In a hand coffee grinder with a level shaft, the rotating burr must fetch the beans as well as grind them. Design that burr.

Measure from its wide end, where the grounds leave, forward along the shaft.
- Fixed ring: 15 mm radius at 1 mm, narrowing at 25° to 12.5 mm at 6.4 mm, then a toothed bore of about that radius to 16 mm.
- Then a trough of 13 mm radius to 30 mm, and a pocket 14.5 mm across.
- The burr moves 1 mm forward and 1.5 mm back to set the grind.
- Shaft: 10 mm with two flats 8.5 mm apart, from 7 to 16 mm, then a shoulder and 7.94 mm.
- A spring of 12 mm outside diameter presses on the front at 32.5 mm with up to 31 N.
- The rear bearing's hub, 14 mm across, reaches 4.5 mm into the burr.

Clockwise crank, 13.5 N m in a jam. Food contact. 20,000 yearly.

Gravity does not feed a level burr, so this one carries its own screw. Two left-handed flights with a 32 mm lead push beans toward the exit when the crank turns clockwise. Their 12 mm radius leaves 1 mm in the trough. They end at 28.5 mm, which still leaves 0.5 mm at the finest setting.

Behind them the flank widens at 25° to 15 mm radius, with 32 slanted teeth that get shallower toward the exit, from 0.75 to 0.35 mm.

The shape is slow to cut from bar, so I have it metal injection moulded between four slides, in stainless steel 420. It is hardened, and the tooth tips are ground. Hardness also serves the drive: in a jam the flats see over 200 MPa.

The bore has 0.12 mm of play on the shaft, and the spring holds its step against the shoulder. A hollow 17 mm across and 7 mm deep covers the bearing hub and clears it by 1 mm even at the coarsest setting.

CAD program (CadQuery, mm):

```python
"""Cone burr."""

import math
import cadquery as cq

CONE_R, FLANK = 15, 25  # radius of both burrs at the exit; half angle of their flanks
CONE_TEETH, CONE_STEEP, CONE_BACK, CONE_TWIST = 32, 56, 27, 18
FINE_DEEP = (0.35, 0.75)  # of the fine teeth, at the exit and at their inner end
FLIGHTS, FLIGHT_R, FLIGHT_LEAD, FLIGHT_END, CREST = 2, 12, 32, 28.5, 10  # left-handed: turned clockwise, they feed toward the exit
CONE_H, CONE_HUB, CONE_TAPER, NOSE_R = 32.5, 6, 18.5, 6.8
SKIRT_D, SKIRT_DEEP = 17, 7  # the cone's hollow back covers the rear bearing
TIP_STOCK = 0.2
JOURNAL_D = 7.94
DRIVE_D = 10
DRIVE_FLATS = 8.5
DRIVE_L = 9
FIT = 0.12


def polar(r, degrees):
    return r * math.cos(math.radians(degrees)), r * math.sin(math.radians(degrees))


def rounded(*corners):
    """A face through corners (x, y) or (x, y, rounding)."""
    points = [c[:2] for c in corners]
    shape = cq.Sketch().polygon(points + points[:1])
    for x, y, r in (c for c in corners if len(c) > 2):
        shape = shape.vertices(cq.selectors.NearestToPointSelector((x, y, 0))).fillet(r).reset()
    return shape


def turn(section):
    """Revolves a section drawn in (radius, z)."""
    return cq.Workplane("XZ").placeSketch(section).revolve(360, (0, 0, 0), (0, 1, 0))


def flatted(d, across_y, length):
    """A round bar with two flats."""
    return cq.Workplane().circle(d / 2).extrude(length).intersect(cq.Workplane().rect(d + 1, across_y).extrude(length))


def flank_z(r):
    """How far above its wide end a burr's flank has this radius."""
    return (CONE_R - r) / math.tan(math.radians(FLANK))


def flank_r(z):
    return CONE_R - z * math.tan(math.radians(FLANK))


def fine_depth(share):
    return TIP_STOCK + FINE_DEEP[0] + share * (FINE_DEEP[1] - FINE_DEEP[0])


def saw_teeth(count, steep, z, inner, outer, turned):
    """A section through teeth, each with a steep face and a long back."""
    face = math.degrees(math.log(outer / inner) / math.tan(math.radians(steep)))
    corners = [cq.Vector(*polar(r, turned + 360 * k / count + lag), z) for k in range(count) for r, lag in ((inner, 0), (outer, face))]
    return cq.Wire.makePolygon(corners, close=True)


def cone_tips():
    """Radius and z of the cone's ground tooth tips."""
    return [(CONE_R, 0), (FLIGHT_R, flank_z(FLIGHT_R))]


def flights():
    """The spiral breakers, which sweep the trough and press the beans into the ring."""
    root, crest, start = CONE_HUB - 0.5, FLIGHT_R, flank_z(FLIGHT_R) - 3

    def face(way, steep):
        return [polar(r, way * (CREST / 2 + math.degrees(math.log(crest / r) / math.tan(math.radians(steep))))) for r in (root, math.sqrt(root * crest), crest)]

    front, back = face(-1, CONE_STEEP), face(1, CONE_BACK)
    length = FLIGHT_END + 1 - start
    flight = (
        cq.Workplane("XY", origin=(0, 0, start))
        .moveTo(*front[0])
        .threePointArc(front[1], front[2])
        .threePointArc((crest, 0), back[2])
        .threePointArc(back[1], back[0])
        .lineTo(*polar(root - 1, 20))
        .close()
        .twistExtrude(length, -360 * length / FLIGHT_LEAD)
    )
    spiral = flight
    for k in range(1, FLIGHTS):
        spiral = spiral.union(flight.rotate((0, 0, 0), (0, 0, 1), 360 * k / FLIGHTS))
    return spiral.cut(turn(rounded((0, FLIGHT_END + 0.5), (CONE_R, FLIGHT_END - 0.8), (CONE_R, CONE_H), (0, CONE_H))))


def cone_blank():
    knee, step = flank_z(FLIGHT_R), SKIRT_DEEP + DRIVE_L
    root, bore = FLIGHT_R - FINE_DEEP[1], (JOURNAL_D + FIT) / 2

    def fine(share):
        tip = flank_r(share * knee) + TIP_STOCK
        return saw_teeth(CONE_TEETH, CONE_STEEP, share * knee, tip - fine_depth(share), tip, -CONE_TWIST * share)

    return (
        cq.Workplane(obj=cq.Solid.makeLoft([fine(k / 4) for k in range(6)]))
        .cut(turn(rounded((FLIGHT_R + 1, knee - 0.9), (FLIGHT_R - 3, knee + 2.4), (FLIGHT_R + 1, knee + 2.4))))  # lead-in of the fine teeth
        .union(turn(rounded((0, knee - 1), (root + 0.3, knee - 1), (CONE_HUB, CONE_TAPER, 6), (CONE_HUB, FLIGHT_END - 2), (NOSE_R, FLIGHT_END + 1), (NOSE_R, CONE_H, 0.5), (0, CONE_H))))
        .union(flights())
        .cut(turn(rounded((0, 0), (SKIRT_D / 2 + 0.2, 0), (SKIRT_D / 2, SKIRT_DEEP, 1), (0, SKIRT_DEEP))))
        .cut(flatted(DRIVE_D + FIT, DRIVE_FLATS + FIT, step))
        .cut(turn(rounded((0, step), (bore + 0.25, step), (bore, step + 0.25), (bore, CONE_H), (0, CONE_H))))
    )


result = cone_blank().cut(turn(rounded(*cone_tips(), (CONE_R + 1, flank_z(FLIGHT_R)), (CONE_R + 1, 0))))
```
